Design the moving part of a foot switch. It closes an opening in a cast frame against grit, and turns a push from one side into a signal at a light gate on the other. Heights are from the frame's seat toward the gate.

The opening is 26 mm across. A 3 mm peg stands on the seat, 17.5 mm from the centre. A flat plunger 14 mm across touches the part at height 0 and rises 3 mm; a stop elsewhere takes the rider's weight. A screwed ring with a 26 mm bore holds the part down. Its recess is 30.4 mm across and 1.2 mm deep, with a 6.4 mm wide notch running out over the peg.

The gate's slot is 5 mm wide, runs along the line from centre to peg, and opens toward the seat at height 16. The part may reach 1.5 mm into it at rest, and must reach at least 3.5 mm when pushed. It has to return by itself. Yearly need: 400,000.

Sealing, springing back and breaking the beam can be one piece if it is elastic, so I press it from silicone. It is blackened with carbon, because plain silicone lets light through.

The middle is a stiff button, 14 mm across and 4 mm thick. Round it runs a thin web with a raised roll. The roll spans 3.4 mm, and its underside measures 4.6 mm along the surface. At 3 mm of travel the straight distance is √(3.4² + 3²) = 4.5 mm, so the roll unfolds and hardly stretches.

A tab on the button ends at height 17. It stands 1 mm in the gate at rest and 4 mm when pushed, with about 1.3 mm free on each side. It is about 7 mm long in the slot's direction, so it has to keep its angle. A 6 mm lug with a hole for the peg sees to that.

The rim is 30 mm across and 1.5 mm thick, so the ring's 1.2 mm recess squeezes it by 0.3 mm and seals it.

The model, in build123d:

```python
"""Switch dome. A stiff button in a thin web, whose roll unfolds over the plunger's travel.
Z = 0 is the frame's seat; DOME_Z and TAB_Z are counted from 2 mm below it."""

import math
from build123d import *

DRAFT = 1
DOME_Z = 2
DOME_HOLE = 26
DOME_SEAT_R = 21
DOME_FLANGE_T = 1.5
TAB_Z = 19
PEG_D, PEG_R, LUG_W = 3, 17.5, 6  # a peg on each seat clocks the dome by its lug, and the ring with it


def outline(corners, grow=0):
    """A polygon through (x, y, corner radius), counter-clockwise, moved outward by grow."""
    points, radii = [], []
    for k, (x, y, radius) in enumerate(corners):
        before, here, after = Vector(corners[k - 1][:2]), Vector(x, y), Vector(corners[(k + 1) % len(corners)][:2])
        a, b = (here - before).normalized(), (after - here).normalized()
        points.append(here + Vector(a.Y + b.Y, -a.X - b.X) * (grow / (1 + a.dot(b))))
        radii.append(max(radius + math.copysign(1, a.cross(b).Z) * grow, min(radius, 0.6)))
    with BuildSketch() as sketch:
        Polygon(*points, align=None)
        for point, radius in zip(points, radii):
            if radius:
                fillet(sketch.vertices().sort_by_distance(point)[0], radius)
    return sketch.face()


def oblong(x0, x1, y0, y1, radius=0):
    (x0, x1), (y0, y1) = sorted((x0, x1)), sorted((y0, y1))
    return [(x0, y0, radius), (x1, y0, radius), (x1, y1, radius), (x0, y1, radius)]


def lean(height, draft=DRAFT):
    return abs(height) * math.tan(math.radians(draft))


def prism(corners, z0, z1, draft=0, grow=0):
    """The outline at z0, raised to z1. A positive draft narrows it on the way, a negative one widens it."""
    if not draft:
        return Solid.extrude(Pos(0, 0, z0) * outline(corners, grow), (0, 0, z1 - z0))
    ends = ((z0, grow), (z1, grow - lean(z1 - z0, draft)))
    return Solid.make_loft([(Pos(0, 0, z) * outline(corners, size)).outer_wire() for z, size in ends], ruled=True)


def turned(profile, radius=0):
    """The solid that a profile of (r, z) or (r, z, corner radius) sweeps about Z."""
    return Solid.revolve(Plane.XZ * outline([(*p, radius if p[0] else 0)[:3] for p in profile]), 360, Axis.Z)


def dome_lug(grow=0):
    return oblong(-LUG_W / 2 - grow, LUG_W / 2 + grow, -DOME_SEAT_R - 20 * grow, -DOME_HOLE / 2 - 0.5, 1)


rim = DOME_HOLE / 2 + 2
with BuildPart() as dome:
    add(turned([(0, 0), (8.3, 0), (9.6, 1.4), (10.4, 1.4), (11.7, 0), (rim, 0), (rim, DOME_FLANGE_T), (13, DOME_FLANGE_T), (12.7, 1), (12.2, 1),
                (10.9, 2.4), (9.1, 2.4), (7.8, 1), (7, 1), (6.7, 4), (0, 4)]))
    add(prism(oblong(-1.4, 1.4, -3.8, 3.8, 0.8), 2, TAB_Z - DOME_Z, DRAFT))  # breaks the light gate's beam
    add(prism(dome_lug(), 0, DOME_FLANGE_T))
    with Locations((0, -PEG_R)):
        Hole(PEG_D / 2)

result = dome.part
```
